Design the hinged plate that closes a cord connector's mouth outdoors. Take the gasket's seat as datum: the 6 mm hinge pin is 29.5 mm behind it and 48 mm above the axis, between cheeks 29.8 mm apart. From shut, the lid must lift 1.7 mm straight before it swings, and be able to sink 0.6 mm as the gasket sets. It stops at 110 degrees against a rib whose rear face is 5.7 mm ahead of the pin and whose top is 8.3 mm nearer the axis than the pin. A locking ring with a 72 mm bore turns on the lid and pushes it with about 85 N at a face 6.8 mm ahead of the seat; a cap shuts the ring in 3 mm further on. The ring must stay unlocked while the lid is up, and has a rib reaching in to 43.3 mm radius for that. The hinge arm has the space between 39.5 and 45.3 mm radius. The gasket is 5 mm thick with a 58 mm opening, lobed at 6 o'clock, and a spring coil 16.6 mm wide surrounds the pin.

The lid has to stay flat under 85 N and carry a slim arm, so it is moulded in glass-filled PA6 V0. Two slides form the arm's sides and the hinge eyes.

The eyes are ovals, 6.2 by 8.5 mm: that length gives the 1.7 mm lift and 0.6 mm of take-up. Two heels, 11.3 mm long, meet the rib at 110 degrees. The ears leave about 17 mm between them at the pin for the spring.

The arm is a curved strap 4.5 mm thick and 23 mm wide, which fits between mouth and ring. Three gussets tie it to the 3 mm plate.

A round wall takes the ring's push, and a spigot inside it receives the cap's weld. On the other face, a lobed hub locates the gasket and sets its angle, and a 1 mm rim backs its outer edge.

A finger about 20 mm long and 2 mm thick ends in a nib at 44.5 mm radius, so it catches the ring's rib by 1.2 mm.

The model, in FreeCAD:

```python
"""Lid. Plate and hinge arm. Origin on the gasket's seat.

Constants that end in _Z count from the joint between the connector's two housings, 68.5 mm behind the seat.
"""

import FreeCAD as App
import Part
from FreeCAD import Vector
from math import cos, radians, sin, tan

DRAFT = 0.5
SLOPE = tan(radians(DRAFT))
WALL = 3
PLAY = 0.2
MOUTH_Z = 65
NOSE_L = 2
NOSE_ANGLE = 22.5
COLLAR_Z = 48.5
BRACKET_W, HINGE_Y, HINGE_Z = 36, 48, 39
BEAD_R = 33.7
LOBE_Y, LOBE_ANGLE = 33, 36  # bead and gasket swing out round the keyway
GASKET_T = 5
HUB_R = 29
LIP_T = 2.5
LIP_ROOM = 1.5
DRAW, TAKE_UP = 1.5, 0.6  # the ring draws the lid down by DRAW, and further as the gasket sets
LID_Z, LIFT = MOUTH_Z + GASKET_T - DRAW, DRAW + PLAY
LID_R, BACKING_R, JOURNAL_R, CAP_LAP_R, THRUST_Z = 38.5, 36.3, 35.7, 33.6, 75.3
DETENT_R, DETENT_T, DETENT_ANGLE, DETENT_SPAN, NIB_R = 43, 2, -9, 27, 1.5
CAP_Z = 78.3
ARM_W, ARM_TOP, ARM_BOTTOM, KNUCKLE_R = 23, 43.2, 38, 5.3
HEEL_L = 11.3
HEEL_T = 4
ARM_R, ARM_T, GUSSET_PITCH, GUSSET_T = 44.6, 4.5, 10, 2.6
PIN_D = 6
WIRE = 1.3
COIL_R = 4.8
COIL_PITCH = 1.4
COILS = 11
BARREL_LEG_DIP = 23
LID_LEG = 14
LID_LEG_DIP = 1
LEG_SLOT = 1.7
COIL_SWEEP = COILS * 360 - BARREL_LEG_DIP - LID_LEG_DIP
COIL_W = COIL_PITCH * COIL_SWEEP / 360


def side_prism(half, *profile):
    """A profile of (z, y) extruded by half to each side of the YZ plane."""
    points = [Vector(-half, y, z) for z, y in profile]
    return Part.Face(Part.makePolygon(points + points[:1])).extrude(Vector(2 * half, 0, 0))


def cone(r, z0, z1, draft=DRAFT, edge=0):
    """A round of radius r at z0 that narrows toward z1, where its edge may be rounded."""
    height = abs(z1 - z0)
    body = Part.makeCone(r, r - height * tan(radians(draft)), height, Vector(0, 0, z0), Vector(0, 0, z1 - z0))
    if edge:
        body = body.makeFillet(edge, [e for e in body.Edges if all(abs(v.Z - z1) < 0.01 for v in e.Vertexes)])
    return body


def block(x0, x1, y0, y1, z0, z1):
    """A rectangle at z0 that narrows toward z1."""
    sections = []
    for z, inset in sorted(((z0, 0), (z1, abs(z1 - z0) * SLOPE))):
        points = [
            Vector(x0 + inset, y0 + inset, z),
            Vector(x1 - inset, y0 + inset, z),
            Vector(x1 - inset, y1 - inset, z),
            Vector(x0 + inset, y1 - inset, z),
        ]
        sections.append(Part.makePolygon(points + points[:1]))
    return Part.makeLoft(sections, True, True)


def sector(r0, r1, start, span):
    body = Part.makeCylinder(r1, WALL, Vector(0, 0, 0), Vector(0, 0, 1), span)
    return body.cut(Part.makeCylinder(r0, WALL)).rotated(Vector(0, 0, 0), Vector(0, 0, 1), start)


def weld_lap(r, z0, z1):
    """A shear weld's spigot."""
    step = z1 - NOSE_L
    return cone(r, z0, step, 1).fuse(cone(r - (step - z0) * tan(radians(1)), step, z1, NOSE_ANGLE))


def lobed_wire(r, z):
    lobe = r - LOBE_Y * cos(radians(LOBE_ANGLE))
    right, left = (Vector(side * sin(radians(LOBE_ANGLE)), -cos(radians(LOBE_ANGLE)), 0) for side in (1, -1))
    middle, centre = Vector(0, 0, z), Vector(0, -LOBE_Y, z)
    a, b = middle + right * r, middle + left * r
    c, d = centre + left * lobe, centre + right * lobe
    return Part.Wire([
        Part.Arc(a, Vector(0, r, z), b).toShape(),
        Part.LineSegment(b, c).toShape(),
        Part.Arc(c, Vector(0, -LOBE_Y - lobe, z), d).toShape(),
        Part.LineSegment(d, a).toShape(),
    ])


def lobed(r, z0, z1, draft=DRAFT):
    """The line of the mouth's seal: a round of radius r, with two tangents to a lobe outside the keyway."""
    ends = sorted(((z0, r), (z1, r - abs(z1 - z0) * tan(radians(draft)))))
    return Part.makeLoft([lobed_wire(radius, z) for z, radius in ends], True, True)


def leg_floor(length, dip):
    """The height at which a leg of the lid spring bears."""
    return HINGE_Y - (COIL_R + WIRE / 2) * cos(radians(dip)) - length * sin(radians(dip))


def eye(d, half):
    """Oval, so that the lid can draw down squarely on its gasket."""
    r = d / 2
    low, high = HINGE_Z - LID_Z - LIFT, HINGE_Z - LID_Z + TAKE_UP
    a, b = Vector(-half, HINGE_Y - r, low), Vector(-half, HINGE_Y - r, high)
    c, d = Vector(-half, HINGE_Y + r, high), Vector(-half, HINGE_Y + r, low)
    outline = Part.Wire([
        Part.LineSegment(a, b).toShape(),
        Part.Arc(b, Vector(-half, HINGE_Y, high + r), c).toShape(),
        Part.LineSegment(c, d).toShape(),
        Part.Arc(d, Vector(-half, HINGE_Y, low - r), a).toShape(),
    ])
    return Part.Face(outline).extrude(Vector(2 * half, 0, 0))


def ear_gap():
    """The spring's room between the lid's ears."""
    half = ARM_W / 2 - WALL + 0.3
    return block(-half, half, ARM_BOTTOM, 2 * HINGE_Y, 0, HINGE_Z - LID_Z - LIFT - HEEL_L - 1)


def lid_arm(root, skirt):
    """A curved strap between collar and ring, cut back where it passes over the bracket's rib."""
    arm = cone(ARM_R, root, WALL).cut(cone(ARM_R - ARM_T, root, 0))
    arm = arm.common(Part.makeBox(ARM_W, HINGE_Y - HUB_R, WALL - root, Vector(-ARM_W / 2, HUB_R, root)))
    return arm.cut(block(-ARM_W, ARM_W, HUB_R, ARM_TOP - WALL, root, skirt))


pin, half, thrust = HINGE_Z - LID_Z, ARM_W / 2, THRUST_Z - LID_Z
root, skirt = pin + KNUCKLE_R + TAKE_UP, COLLAR_Z + TAKE_UP - LID_Z

# two ears, each with an eye and a heel that ends the swing
heel_z = pin - LIFT
heel = side_prism(
    half + WALL,
    (heel_z, HINGE_Y - HEEL_T / 2 - 1),
    (heel_z, HINGE_Y + HEEL_T / 2 + 1),
    (heel_z - HEEL_L, HINGE_Y + HEEL_T / 2),
    (heel_z - HEEL_L, HINGE_Y - HEEL_T / 2),
)
ear = side_prism(
    half + WALL,
    (pin, ARM_TOP),
    (root, ARM_TOP - 1),
    (skirt, ARM_TOP - 1),
    (skirt, HINGE_Y),
    (pin + 2, HINGE_Y + KNUCKLE_R - 0.6),
)
web = side_prism(half, (skirt, ARM_TOP - 1), (skirt + 7, ARM_TOP - 1), (skirt, HINGE_Y))
lid = eye(2 * KNUCKLE_R, half + WALL).multiFuse([heel, ear, web]).removeSplitter()
lid = lid.cut(eye(PIN_D + PLAY, BRACKET_W / 2)).cut(ear_gap())
lid = lid.fuse(lid_arm(root, skirt)).removeSplitter()
floor = leg_floor(LID_LEG, LID_LEG_DIP)
# seats the spring's leg
leg_slot = block(-LEG_SLOT / 2 - 0.2, LEG_SLOT / 2 + 0.2, floor - (WALL - pin - LID_LEG) * SLOPE, HINGE_Y, WALL, root)
lid = lid.cut(leg_slot.translated(Vector(-COIL_W / 2, 0, 0)))

# plate with the wall that the ring pushes on, gussets from it to the arm, and the cap's spigot
lid = lid.fuse(cone(LID_R, 0, thrust, 1)).fuse(lobed(BACKING_R, 0, WALL, 1)).removeSplitter()
for x in (-GUSSET_PITCH, 0, GUSSET_PITCH):
    lid = lid.fuse(block(x - GUSSET_T / 2, x + GUSSET_T / 2, HUB_R, ARM_TOP - 0.5, WALL, thrust - 0.6))
lid = lid.removeSplitter().cut(cone(JOURNAL_R + 0.3, thrust, WALL, 1.2))
lid = lid.fuse(weld_lap(CAP_LAP_R, WALL, CAP_Z - LID_Z)).removeSplitter()
lid = lid.cut(cone(CAP_LAP_R - 2, CAP_Z - LID_Z, WALL, edge=0.6))

# a hub that clocks the gasket, and a rim that backs its lip
for inner, outer, end in ((HUB_R - 1.8, HUB_R, 1 - GASKET_T), (BEAD_R, BACKING_R, LIP_T + LIP_ROOM - GASKET_T)):
    lid = lid.fuse(lobed(outer, 0, end).cut(lobed(inner, end, 0))).removeSplitter()

# a sprung finger keeps the ring unlocked while the lid is up, so that its lugs fall between the ramps
lid = lid.fuse(sector(DETENT_R - DETENT_T, DETENT_R, DETENT_ANGLE, DETENT_SPAN))
lid = lid.fuse(sector(LID_R - 1, DETENT_R, DETENT_ANGLE + DETENT_SPAN, 5))
nib = Vector(DETENT_R * cos(radians(DETENT_ANGLE)), DETENT_R * sin(radians(DETENT_ANGLE)), 0)
lid = lid.fuse(Part.makeCylinder(NIB_R, WALL, nib))

result = lid.removeSplitter()
Part.show(result)
```
